Between a planetary gearhead and its motor sits this connecting piece. Zero is the ring gear's rear joint face; distances run toward the motor.
- Ring gear: 39.47 mm spigot, 13 mm long, followed by a thrust washer 39.2 x 0.5 that needs support at its rim
- M3 screws arrive through the ring on a 44.5 mm circle at 45° and every 90° on, and reach 8.2 mm past the joint
- A 3 mm pin stands 4 mm out of the ring at 67.5° on that circle
- Motor: face at 23 mm, pilot 22.97 mm across and 2 mm long, four M3 threads on a 29 mm circle at 45° and every 90° on
- The motor's 12 mm pinion passes through; its bearing's 19 mm outer ring starts at 21 mm and must not creep forward
- The motor can be fastened only from the gear side
- Load: 0.74 kg overhung, 1.24 N m peak motor torque
- Within 60 mm diameter; 800 a year

The ring and the motor must share an axis, so this is a turned part in 6061-T6, with ring seat and motor pilot bored in one chucking.

From the front, a 39.5 mm recess, 13.6 mm deep, takes the ring's spigot and the washer with 0.1 mm of end play. Its step supports the washer's rim. Behind that, a 36 mm room, 4.4 mm long, holds the heads of the motor screws. They end 1.5 mm short of the washer. The wall under them is 5 mm thick.

The centre hole is 16 mm, so the pinion passes. The same wall forms a lip that ends 0.1 mm ahead of the motor bearing, overlaps its 19 mm ring and keeps it in without another part. The 23 mm pilot seat is 2.1 mm deep, so the motor seats on its face and not on its pilot.

M3 threads 10 mm deep receive the long screws. They leave 1 mm to the recess, and the body is 52 mm across.

The part in CadQuery (millimetres):

```python
"""Rear flange."""

import math
import cadquery as cq

FLOAT = 0.1  # end play
BREAK = 0.3
M3 = 3
M3_CLEAR = 3.4
M2_5 = 2.5
M5 = 5
PITCH = {M2_5: 0.45, M3: 0.5, M5: 0.8}
DOWEL_ROOM = 3.1
GEAR_D = 52
REAR_L = 23
TIE_CIRCLE = 44.5
TIE_ANGLE = 45
TIE_DEPTH = 10
RING_DOWEL_ANGLE, RING_DOWEL_DEPTH = 67.5, 5
SPIGOT_D = 39.5
REAR_SPIGOT_L = 13
GEAR_ROOM_D, REAR_WALL = 36, 5
INPUT_WASHER = (13, 39.2, 0.5)
MOTOR_PILOT_D = 23
MOTOR_PILOT_L = 2
MOTOR_CIRCLE = 29
MOTOR_SCREW_ANGLE = 45
RELIEF_D = 16


def polar(radius, angle):
    return radius * math.cos(math.radians(angle)), radius * math.sin(math.radians(angle))


def stepped(steps, inward):
    """The line (diameter, z) of turned steps, each (diameter, length, chamfer at its front, chamfer at its rear)."""
    line, z = [], 0
    for d, length, front, rear in steps:
        line += [(d - 2 * inward * front, z), (d, z + front)] if front else [(d, z)]
        z += length
        line += [(d, z - rear), (d - 2 * inward * rear, z)] if rear else [(d, z)]
    return line


def outside(*steps):
    return stepped(steps, 1)


def inside(*steps):
    return stepped(steps, -1)


def half_section(outer, inner):
    return cq.Workplane("XZ").polyline([(d / 2, z) for d, z in outer + inner[::-1]]).close()


TIE_HOLES = [polar(TIE_CIRCLE / 2, TIE_ANGLE + 90 * k) for k in range(4)]
RING_DOWEL = polar(TIE_CIRCLE / 2, RING_DOWEL_ANGLE)


def tap_drill_depth(size, depth):
    return depth + 4 * PITCH[size]


REAR_RECESS_L = REAR_SPIGOT_L + INPUT_WASHER[2] + FLOAT
REAR_OUT = outside((GEAR_D, REAR_L, BREAK, 2 * BREAK))
MOTOR_SEAT_L = MOTOR_PILOT_L + FLOAT  # the lip ahead of it keeps the motor's front bearing in
REAR_IN = inside((SPIGOT_D, REAR_RECESS_L, BREAK, 0), (GEAR_ROOM_D, REAR_L - REAR_RECESS_L - REAR_WALL, 0, 0),
                 (RELIEF_D, REAR_WALL - MOTOR_SEAT_L, 0, 0), (MOTOR_PILOT_D, MOTOR_SEAT_L, 0, BREAK))
MOTOR_HOLES = [polar(MOTOR_CIRCLE / 2, MOTOR_SCREW_ANGLE + 90 * k) for k in range(4)]

flange = (
    half_section(REAR_OUT, REAR_IN)
    .revolve(360, (0, 0, 0), (0, 1, 0))
    .copyWorkplane(cq.Workplane("XY"))
    .pushPoints(TIE_HOLES)
    .circle(M3 / 2)
    .cutBlind(TIE_DEPTH)
    .pushPoints(TIE_HOLES)
    .circle((M3 - PITCH[M3]) / 2)
    .cutBlind(tap_drill_depth(M3, TIE_DEPTH))
    .pushPoints([RING_DOWEL])
    .circle(DOWEL_ROOM / 2)
    .cutBlind(RING_DOWEL_DEPTH)
    .pushPoints(MOTOR_HOLES)
    .circle(M3_CLEAR / 2)
    .cutThruAll()
)

result = flange
```
